To empty a pool robot the owner lifts its filter canister by a grip on the cover. So the cover closes two nested baskets and carries them: allow 33 N on each side when full. It must come off by hand, wet and slimy, without tools.

Heights are from the inner basket's rim, y from the baskets' centre. The outline is 223 x 203 mm with a notch of 55 mm radius centred at y 99. The inner basket is 206 x 186 mm inside. The outer one has a shelf on each side at y 0, 28 mm wide, reaching to x ±116, with its underside at -22.5. Beyond it there is room to x ±119 over 29 mm.

The grip is a bar, 173 x 21 mm, with its underside at 30.5. Its feet stand at 8.5, at x ±70, y -53, on 4 mm screws from below. The lid leaves 45 mm of height, but over the front 15 mm only 30, and 21 there between x ±60. Air must escape as the robot sinks. 40,000 a year.

Each side gets a springy clasp that reaches down past the flange and hooks 1.5 mm under the basket's shelf. The barb's back rises 5 degrees toward its tip, so the load pulls it in and can't cam it off. A tail below the barb lets a finger free it. The arm is about 22 mm long and 2.2 mm thick on average, so opening strains it by roughly 1%, which PP stands for years.

The cover is a 2.5 mm dome, 38.5 mm high and set back toward the front, where the lid is low. Where that front slopes back beside the trough, 26.5 mm up, the wall thins to 1.2 mm, which PP still fills. A trough under the bar leaves 22 mm for fingers, and its floor takes the bar's screws.

Eight ribs centre the cover in the inner basket, and two 2 mm holes let air out. The two front ribs hang from the trough's floor and are short enough to be stiff. The other six come 40 mm down from the dome's roof, 6.5 mm clear of its wall, and on their own 5 N at the tip would bend one by 2 mm. So a 1.6 mm web ties each of the six to the wall, from 1 mm above the basket's rim upward, and only the last 5 mm of the rib stand free.

A window in the flange above each barb lets a finger of the cavity reach down to form it, so the mould needs no slides.

CAD program (FreeCAD, mm):

```python
"""Canister cover, drawn in its place in the robot: the inner basket's rim is at z = 209.5 (CAP_Z), the baskets' centre at y = -15 (BASKET_Y)."""

import math
import FreeCAD as App
import Part
from FreeCAD import Vector

RIGHT, LEFT = -1, 1  # the robot's sides, as the sign of x
SIDES = (RIGHT, LEFT)
WALL = 2.5
RIB = 2
FINE_DRAFT = 0.75
PLAY = 0.3  # between each clasp and the outer basket's shelf
CLEAR = 4.5
BARB = 1.5
PUMP_Y = 84
BASKET_Y = -15
BASKET_TOP = 207.5
BASKET_WIDTH, BASKET_DEPTH, BASKET_CORNER, BASKET_RIM, BASKET_NEST = 223, 203, 22, 4.5, 6
NOTCH_RADIUS = 55
NOTCH_CORNER = 18
CAP_Z, CAP_TOP, TROUGH_Z, TROUGH_WIDTH, TROUGH_REAR = BASKET_TOP + RIB, 248, 218, 176, -36
CLASP_Z, CLASP_WIDTH, GRIP_Y, GRIP_SCREW_X, VENT = 187, 28, -68, 70, (60, 0)
THUMB_RIBS, THUMB_TOP = range(-31, -15, 3), 221
CLASP_X, CLASP_RAKE, CLASP_ROOM = BASKET_WIDTH / 2 + BASKET_RIM + PLAY, 5, 0.15  # the barb's back rises to its tip, so that the load can't cam it off the shelf


def lean(height, draft=FINE_DRAFT):
    return abs(height) * math.tan(math.radians(draft))


def both(points):
    """Points and their twins across x = 0."""
    return [(side * p[0], *p[1:]) for p in points for side in SIDES]


def outline(arcs, z):
    """A closed wire at z through arcs (x, y, radius, start angle, end angle), with straight lines between them."""
    arcs = [
        [Vector(x + radius * math.cos(math.radians(a)), y + radius * math.sin(math.radians(a)), z) for a in (start, (start + end) / 2, end)]
        for x, y, radius, start, end in arcs
    ]
    edges = []
    for arc, following in zip(arcs, arcs[1:] + arcs[:1]):
        edges.append(Part.Arc(*arc).toShape())
        if arc[2].distanceToPoint(following[0]) > 1e-5:
            edges.append(Part.makeLine(arc[2], following[0]))
    return Part.Wire(edges)


def panel(x0, x1, y0, y1, z, radius=0):
    if not radius:
        return Part.makePolygon([Vector(x0, y0, z), Vector(x1, y0, z), Vector(x1, y1, z), Vector(x0, y1, z), Vector(x0, y0, z)])
    return outline([
        (x0 + radius, y0 + radius, radius, 180, 270),
        (x1 - radius, y0 + radius, radius, 270, 360),
        (x1 - radius, y1 - radius, radius, 0, 90),
        (x0 + radius, y1 - radius, radius, 90, 180),
    ], z)


def brick(x0, x1, y0, y1, z0, z1):
    return Part.makeBox(x1 - x0, y1 - y0, z1 - z0, Vector(x0, y0, z0))


def pad(x0, x1, y0, y1, root, tip, radius=0, draft=FINE_DRAFT):
    """A drafted block that has these sizes at its tip."""
    y0, y1 = sorted((y0, y1))
    return Part.makeLoft([
        panel(x0 - more, x1 + more, y0 - more, y1 + more, z, radius and radius + more)
        for z, more in sorted([(root, lean(tip - root, draft)), (tip, 0)])
    ], True, True)


def rod(d, z0, z1, at=(0, 0)):
    return Part.makeCylinder(d / 2, z1 - z0, Vector(at[0], at[1], z0))


def sided(solid):
    return [solid, solid.mirror(Vector(0, 0, 0), Vector(1, 0, 0))]


def basket_plan(depth, z, front=0):
    """The canister in plan, sunk by depth, and by front more at the front."""
    corner, notch_corner = BASKET_CORNER - depth, NOTCH_CORNER - depth
    x = BASKET_WIDTH / 2 - BASKET_CORNER
    y = BASKET_DEPTH / 2 - BASKET_CORNER
    # the notch's corners touch both the rear edge and the notch
    reach = NOTCH_RADIUS + NOTCH_CORNER
    notch_y = BASKET_Y + BASKET_DEPTH / 2 - NOTCH_CORNER
    angle = math.degrees(math.asin((PUMP_Y - notch_y) / reach))
    notch_x = reach * math.cos(math.radians(angle))
    return outline([
        (-x, BASKET_Y - y + front, corner, 180, 270),
        (x, BASKET_Y - y + front, corner, 270, 360),
        (x, BASKET_Y + y, corner, 0, 90),
        (notch_x, notch_y, notch_corner, 90, 180 - angle),
        (0, PUMP_Y, NOTCH_RADIUS + depth, -angle, angle - 180),
        (-notch_x, notch_y, notch_corner, angle, 90),
        (-x, BASKET_Y + y, corner, 90, 180),
    ], z)


def cap_body(depth):
    """The canister cover's dome, with the trough for the hand."""
    rows = ((CAP_Z, 0, 0), (CAP_Z + 12, 0.6, 2), (CAP_TOP - 12, 1.4, 12), (CAP_TOP - 4 - depth / 2, 3, 25), (CAP_TOP - depth, 7, 38))  # z, set in all round, and more at the front
    rings = [basket_plan(depth + inset, z, front) for z, inset, front in rows]
    trough = pad(-TROUGH_WIDTH / 2 - depth, TROUGH_WIDTH / 2 + depth, -160, TROUGH_REAR + depth, CAP_TOP + 2, TROUGH_Z - depth, 14 + depth, 6)
    return Part.makeLoft(rings, True, True).cut(trough)


def clasp_windows(bottom):
    return sided(pad(CLASP_X - 2.4, CLASP_X + 0.3, BASKET_Y - 7, BASKET_Y + 7, CAP_Z + 4, bottom))


x = BASKET_WIDTH / 2 + BASKET_RIM
parts = [Part.Face(basket_plan(-BASKET_RIM, CAP_Z)).extrude(Vector(0, 0, WALL))]
# clasps, each under a window that lets its barb out of the mould
tip, low = x - BARB, CLASP_Z - CLASP_ROOM
barb = [(CLASP_X + 1, low - lean(CLASP_X + 1 - tip, CLASP_RAKE)), (tip, low), (tip, low - 1), (CLASP_X + 0.4, low - 6), (CLASP_X + 1, low - 6)]
barb = Part.Face(Part.makePolygon([Vector(px, BASKET_Y + 7, pz) for px, pz in barb + barb[:1]]))
parts += sided(brick(x - 1, CLASP_X + 2.6, BASKET_Y - CLASP_WIDTH / 2, BASKET_Y + CLASP_WIDTH / 2, CAP_Z, CAP_Z + WALL))
parts += sided(pad(CLASP_X + 0.35, CLASP_X + 2.1, BASKET_Y + 1 - CLASP_WIDTH / 2, BASKET_Y - 1 + CLASP_WIDTH / 2, CAP_Z + 1, CLASP_Z - 9))
parts += sided(barb.extrude(Vector(0, -14, 0)))
cover = cap_body(0).multiFuse(parts).removeSplitter()
for tool in [cap_body(WALL), *clasp_windows(CLASP_Z + 0.3), *(rod(CLEAR, TROUGH_Z - 4, TROUGH_Z, at) for at in both([(GRIP_SCREW_X, GRIP_Y)]))]:
    cover = cover.cut(tool)
# ribs for finger and thumb
cover = cover.multiFuse([rib for y in THUMB_RIBS for rib in sided(pad(BASKET_WIDTH / 2 - 2, BASKET_WIDTH / 2 + 0.3, y - 0.6, y + 0.6, CAP_Z + 1, THUMB_TOP))]).removeSplitter()
# vents that let the air out as the robot sinks
for at in both([VENT]):
    cover = cover.cut(rod(2, CAP_TOP - WALL, CAP_TOP, at))
# ribs that centre it in the inner basket
inside = BASKET_NEST + WALL + 0.5
ribs = [pad(BASKET_WIDTH / 2 - inside - 5, BASKET_WIDTH / 2 - inside, y - 0.8, y + 0.8, CAP_TOP, CAP_Z - 4) for y in (BASKET_Y - 50, BASKET_Y + 60)]
ribs += [pad(x - 0.8, x + 0.8, BASKET_Y + side * (BASKET_DEPTH / 2 - inside), BASKET_Y + side * (BASKET_DEPTH / 2 - inside - 5), CAP_TOP, CAP_Z - 4) for x, side in ((50, -1), (82, 1))]
core = cap_body(1.2)
outside = brick(-150, 150, -150, 150, CAP_Z + 1, 260).cut(core)
cover = cover.multiFuse([twin for rib in ribs for twin in sided(rib.cut(outside))]).removeSplitter()
# webs that tie the side and rear ribs to the wall, clear of the basket's rim
webs = [pad(BASKET_WIDTH / 2 - inside - 1, BASKET_WIDTH / 2, y - 0.8, y + 0.8, CAP_TOP, CAP_Z + 1) for y in (BASKET_Y - 50, BASKET_Y + 60)]
webs += [pad(81.2, 82.8, BASKET_Y + BASKET_DEPTH / 2 - inside - 1, BASKET_Y + BASKET_DEPTH / 2, CAP_TOP, CAP_Z + 1)]
cover = cover.multiFuse([twin for web in webs for twin in sided(web.common(core))]).removeSplitter()

result = cover
Part.show(result)
```
